In a spring lock that passes torque on to a valve but not back from it, this part joins the spring to the shaft that leads to the valve. The shaft is 5.96 mm across with a flat 2.5 mm from its axis, and is open from a shoulder (height 0) to 10.8 mm. At 11 mm a gear wheel needs a seat round the shaft. Round it, a coil of 1.4 mm wire sits in a fixed drum of 19 mm bore from 1.9 to 10.7 mm up; the drum is open below, and the coil must not drop out. The coil's inner radius is 8.1 mm. Its two ends turn inward to 5 mm radius, 120° apart, at heights of about 2.2 and 10.1 mm. A driving finger fills the space between those ends, reaching in to 4.8 mm radius and down to 1.7 mm. Torque is up to 2.5 N m either way, in grease, at about 50 rpm. Make 5,000 a year.

The dog has to reach both spring ends, leave the finger its space and hold up the coil. All its walls run along one axis, so it is pressed and sintered in steel.

A half-round claw of 7.4 mm radius stands opposite the finger. It clears the coil by 0.7 mm and runs the full 11 mm, past both spring ends. Its flat face lies 0.7 mm off the axis, half the wire's thickness, so it meets the wire squarely. At about 6.2 mm radius, 2.5 N m makes 400 N there. The other end of the claw stops 60° short of the second spring end; that is free play on reversal.

A flange 20 mm across and 1.5 mm thick closes the drum from below with a 0.4 mm gap, and the coil rests on it. The D-shaped bore is 6.06 mm, a sliding fit left as sintered, and nearly all of its length shares the torque along the shaft's flat.

The part in FreeCAD (millimetres):

```python
"""Lock dog. The shaft's shoulder, height 0 in the brief, is at z = 25.6 here."""

from math import sqrt

import FreeCAD as App
import Part
from FreeCAD import Vector

PLAY = 0.04
LOOSE = 0.1
PINION_Z = (19.5, 25.6)
LOCK_Z = (36.6, 39.6, 47.8)
LOCK_WIRE = 1.4
LOCK_HUB = 9.2
CLAW_R = 7.4
DOG_FLANGE = (20, 1.5)
CLUTCH_D = 6
FLAT = 2.5
DOG_BORE = (CLUTCH_D - PLAY + LOOSE, FLAT + PLAY)


def prism(face, z0, z1):
    """The face at z0, drawn to z1."""
    return face.translated(Vector(0, 0, z0)).extrude(Vector(0, 0, z1 - z0))


def d_section(d, flat):
    y = sqrt((d / 2) ** 2 - flat ** 2)
    top, bottom = Vector(flat, y, 0), Vector(flat, -y, 0)
    edges = [
        Part.Arc(top, Vector(-d / 2, 0, 0), bottom).toShape(),
        Part.LineSegment(bottom, top).toShape(),
    ]
    return Part.Face(Part.Wire(edges))


def dog_claw():
    """Half a disc with rounded corners, joined to the round hub."""
    r = 0.5
    y = LOCK_WIRE / 2
    hub = Vector(sqrt((LOCK_HUB / 2) ** 2 - y ** 2), y, 0)

    # corner round: its centre, its two ends and its middle
    centre = Vector(sqrt((CLAW_R - r) ** 2 - (y + r) ** 2), y + r, 0)
    start = Vector(centre.x, y, 0)
    end = centre * (CLAW_R / (CLAW_R - r))
    middle = centre + (start + end - centre * 2).normalize() * r

    def left(p):
        return Vector(-p.x, p.y, p.z)

    edges = [
        Part.LineSegment(hub, start).toShape(),
        Part.Arc(start, middle, end).toShape(),
        Part.Arc(end, Vector(0, CLAW_R, 0), left(end)).toShape(),
        Part.Arc(left(end), left(middle), left(start)).toShape(),
        Part.LineSegment(left(start), left(hub)).toShape(),
        Part.Arc(left(hub), Vector(0, -LOCK_HUB / 2, 0), hub).toShape(),
    ]
    return Part.Face(Part.Wire(edges))


flange = Part.makeCylinder(DOG_FLANGE[0] / 2, DOG_FLANGE[1], Vector(0, 0, PINION_Z[1]))
claw = prism(dog_claw(), PINION_Z[1] + DOG_FLANGE[1], LOCK_Z[0])
bore = prism(d_section(*DOG_BORE), PINION_Z[1], LOCK_Z[0])

result = flange.fuse(claw).cut(bore).removeSplitter()
Part.show(result)
```
